A nail nipper cuts with two jaws whose edges butt together, and this is the one whose pivot lug lies underneath. Measure from the jaw pivot with the jaws shut: x toward the tip, y outward from the plane where the edges meet, z up from the middle of the 8 mm thick head. The pivot is a 5 mm shoulder with a 7 mm head sunk 0.8 mm below. The other jaw's lug, 5 mm in radius, lies above z = −1. At (−14.4, 10.4) a handle's tongue, 2.9 mm thick and 3.3 mm in radius, drives the jaw through a 3 mm rivet with up to 1,500 N outward. That gives 1,030 N at 21 mm ahead of the pivot and 2,500 N on the pivot. The edge must be at least 20 mm long and lie against a curved nail below it. Each jaw opens 10°, where its shoulder stops against the handle's, about 5 mm outward of the rivet. The tool is steam sterilised, and 20,000 of this jaw are needed a year.

An edge that cuts thick nail and survives steam calls for a hardenable stainless: 420 at 52 HRC. The jaw is drop forged, milled, hardened, and then ground on bore, lap, underside and bevel.

The underside is concave, with a 40 mm radius along the edge, so that it can follow the nail. Above it a hollow leaves a 50° wedge, and a 0.9 mm bevel stiffens the edge to 53°. The edge runs from 9.5 to 32.3 mm. Behind it the inner face stands back 0.6 mm, so that nothing else touches first.

The lug is 3 mm thick. Outside it the full head is about 6 mm deep: 1,030 N × 21 mm / 48 mm³ = 450 MPa, about a third of yield. A 3 mm saw cut forks the tail, leaving two 2.5 mm cheeks round the tongue. The last 2 mm of the point are slender and suit only light cuts.

CAD program (CadQuery, mm):

```python
"""Lower jaw."""

from math import cos, radians, sin, sqrt, tan
import cadquery as cq


def polar(r, angle):
    return cq.Vector(r * cos(radians(angle)), r * sin(radians(angle)))


def turned(point, angle):
    """The point, turned about the origin."""
    return polar(point.x, angle) + polar(point.y, angle + 90)


# These two are measured from the pivot between the handles, with the jaws open; the part itself from the jaw pivot
JAW_PIVOT = cq.Vector(30, 0)
SIDE_PIVOT = cq.Vector(14, 7.7)
JAW_OPEN = 10  # degrees, each jaw
HALF = 4  # half the thickness of the head
TAIL = turned(SIDE_PIVOT - JAW_PIVOT, -JAW_OPEN)  # side pivot of a shut jaw, from the jaw pivot
LUG_R, TAIL_R, PLAY = 5, 4.2, 0.12
CORNER_R = 0.8  # inside corners of the joints
LAP_PLAY = 0.02
LAP_Z = -1  # the lugs meet below the mid plane, so that the tapped one is the thicker
FORK = 3
FORK_SAW_R, FORK_DEPTH, FORK_ANGLE = 11, 3.6, 25  # floor of the fork, beyond the side pivot
SEAM_ANGLE = 10  # the shoulders touch at their roots and gape outward
KNUCKLE = cq.Vector(-CORNER_R, sqrt((TAIL_R + CORNER_R) ** 2 - CORNER_R**2))  # centre of that root, from the side pivot
SHOULDER_D = 5
HEAD_D = 7
HEAD_SUNK = 0.8
HEAD_BORE = HEAD_D + 0.2
RIVET_D = 3
RIVET_HEAD = 3.8
JAW_FLANK = [(-24, 23, 0), (-7.5, 13, 22), (20, 6.6, 60), (40, -4.1, 0)]
JAW_INSIDE = [(-12.6, 7.2), (-12, 5.1), (-3, 1.6)]
THROAT, THROAT_X = 0.6, (7.5, 9.5)
JAW_CROWN_R, JAW_CROWN_Z, JAW_EDGE_R = 20, -2, 1
EDGE_CENTRE, EDGE_R = cq.Vector(26.5, 0, -42.7), 40  # the concave edge
HEEL = [(6.8, -HALF), (8.8, -8)]  # x, z of its back
HEEL_R, HEEL_ROOT_R = 0.7, 3
STEP_X, STEP_R = 7, 2
LAND = 0.01  # what honing leaves of the face on which the edges meet
EDGE_WIDTH, EDGE_ANGLE, HOLLOW_ANGLE = 0.9, 37, 40  # the bevel and the hollow, from the plane in which the edges meet
HOLLOW_R = EDGE_R + EDGE_WIDTH - (EDGE_WIDTH - LAND) * tan(radians(EDGE_ANGLE)) / tan(radians(HOLLOW_ANGLE))

near = cq.selectors.NearestToPointSelector


def rounded(rows, y=0):
    """An open line through the rows of x, y and corner radius, shifted by y."""
    line = cq.Workplane("XY", origin=(0, y, 0)).moveTo(*rows[0][:2])
    for before, row, after in zip(rows, rows[1:], rows[2:]):
        corner = cq.Vector(*row[:2])
        back = (cq.Vector(*before[:2]) - corner).normalized()
        onward = (cq.Vector(*after[:2]) - corner).normalized()
        run = row[2] / tan(back.getAngle(onward) / 2)
        start, end = corner + back * run, corner + onward * run
        line = line.lineTo(start.x, start.y).tangentArcPoint((end.x, end.y), relative=False)
    return line.lineTo(*rows[-1][:2])


def flanked(rows, side_view, radius, z=0):
    """A slab with that side view, which ends at the line through the rows in a crowned flank."""
    slab = (
        rounded(rows, 1)
        .lineTo(rows[-1][0], -9)
        .lineTo(rows[0][0], -9)
        .close()
        .extrude(9, both=True)
        .intersect(cq.Workplane("XZ").placeSketch(side_view).extrude(50, both=True))
    )
    path = rounded(rows).wire().val()
    start, along = path.startPoint(), path.tangentAt(0)
    sag = radius - sqrt(radius**2 - 7.5**2)
    outside = (
        cq.Workplane(cq.Plane((start.x, start.y, z), (-along.y, along.x, 0), along.toTuple()))
        .moveTo(5, -7.5)
        .lineTo(5, 7.5)
        .lineTo(-sag, 7.5)
        .threePointArc((0, 0), (-sag, -7.5))
        .close()
        .sweep(path, transition="transformed")
    )
    return slab.cut(outside)


def jaw_plan():
    """Tail, lug and inner side of a jaw; the outer side lies beyond the flank."""
    seam = KNUCKLE + polar(CORNER_R, -SEAM_ANGLE)
    root, shoulder = (TAIL + turned(seam + polar(run, 90 - SEAM_ANGLE), -JAW_OPEN) for run in (-2.5, 4))
    tip = JAW_FLANK[-1][0]
    outline = [
        (root.x, root.y),
        *JAW_INSIDE,
        (0, THROAT),
        (THROAT_X[0], THROAT),
        (THROAT_X[1], 0),
        (tip, 0),
        (tip, shoulder.y),
        (shoulder.x, shoulder.y),
    ]
    return (
        cq.Sketch()
        .face(cq.Wire.makePolygon([cq.Vector(*p) for p in outline], close=True))
        .circle(LUG_R)
        .push([(TAIL.x, TAIL.y)])
        .circle(TAIL_R)
        .reset()
        .clean()
        .vertices(
            near((TAIL + KNUCKLE).toTuple())
            + near((*JAW_INSIDE[0], 0))
            + near((-LUG_R, 2, 0))
            + near((LUG_R, THROAT, 0))
        )
        .fillet(CORNER_R)
        .reset()
    )


def jaw_side_view():
    rear, front = JAW_FLANK[0][0] + 2, JAW_FLANK[-1][0] - 3
    outline = [(rear, HALF), (rear, -HALF), *HEEL, (front, HEEL[1][1]), (front, HALF)]
    return (
        cq.Sketch()
        .face(cq.Wire.makePolygon([cq.Vector(*p) for p in outline], close=True))
        .push([(EDGE_CENTRE.x, EDGE_CENTRE.z)])
        .circle(EDGE_R, mode="s")
        .reset()
        .vertices(near((*HEEL[1], 0)))
        .fillet(HEEL_R)
        .reset()
        .vertices(near((*HEEL[0], 0)))
        .fillet(HEEL_ROOT_R)
        .reset()
    )


def edge_cone(radius, angle, width, arc):
    """What a face takes off the blade that leaves y = 0 at that radius about the edge's centre."""
    slope = tan(radians(angle))
    return (
        cq.Workplane(cq.Plane(EDGE_CENTRE.toTuple(), (0.6, 0, 0.8), (-0.8, 0, 0.6)))
        .polyline([(radius - 1, -slope), (radius + width, -slope), (radius + width, width * slope)])
        .close()
        .revolve(arc, (0, 0, 0), (0, -1, 0))
    )


def pin_hole(at, d, head, half):
    """An upright hole, countersunk at both ends."""
    sink = (head - d) / 2
    return (
        cq.Workplane("XZ", origin=(at.x, at.y, 0))
        .polyline(
            [
                (0, -half),
                (head / 2, -half),
                (d / 2, sink - half),
                (d / 2, half - sink),
                (head / 2, half),
                (0, half),
            ]
        )
        .close()
        .revolve(360, (0, 0, 0), (0, 1, 0))
    )


hollow = (
    edge_cone(HOLLOW_R, HOLLOW_ANGLE, 16, 75)
    .intersect(cq.Workplane("YZ", origin=(STEP_X, 0, 0)).rect(100, 100).extrude(100))
    .faces("<X")
    .edges("not (|Y or |Z)")
    .fillet(STEP_R)
)

saw = TAIL + polar(FORK_DEPTH - FORK_SAW_R, FORK_ANGLE)
fork = cq.Workplane("XY", origin=(saw.x, saw.y, 0)).circle(FORK_SAW_R).extrude(FORK / 2, both=True)

jaw = (
    flanked(JAW_FLANK, jaw_side_view(), JAW_CROWN_R, JAW_CROWN_Z)
    .faces(">Z")
    .edges("not (|X or |Y)")
    .fillet(JAW_EDGE_R)
    .intersect(cq.Workplane("XY").placeSketch(jaw_plan()).extrude(8, both=True))
    .cut(hollow)
    .cut(edge_cone(EDGE_R + LAND, EDGE_ANGLE, EDGE_WIDTH, 62))
    .cut(fork)
    .cut(pin_hole(TAIL, RIVET_D, RIVET_HEAD, HALF))
)

# the lug stays below, as a bearing for the pivot screw
lug_face = LAP_Z - LAP_PLAY / 2
recess = (
    cq.Workplane("XY", origin=(0, 0, lug_face))
    .polyline(
        [
            *JAW_INSIDE[1:],
            (0, THROAT),
            (STEP_X, THROAT),
            (STEP_X, -7),
            (JAW_INSIDE[1][0], -7),
        ]
    )
    .close()
    .extrude(2 * HALF)
    .union(cq.Workplane("XY", origin=(0, 0, lug_face)).circle(LUG_R + PLAY).extrude(2 * HALF))
)
jaw = (
    jaw.cut(recess)
    .cut(cq.Workplane("XY").circle(SHOULDER_D / 2).extrude(2 * HALF, both=True))
    .cut(cq.Workplane("XY", origin=(0, 0, -HALF)).circle(HEAD_BORE / 2).extrude(HEAD_SUNK, both=True))
)

result = jaw
```
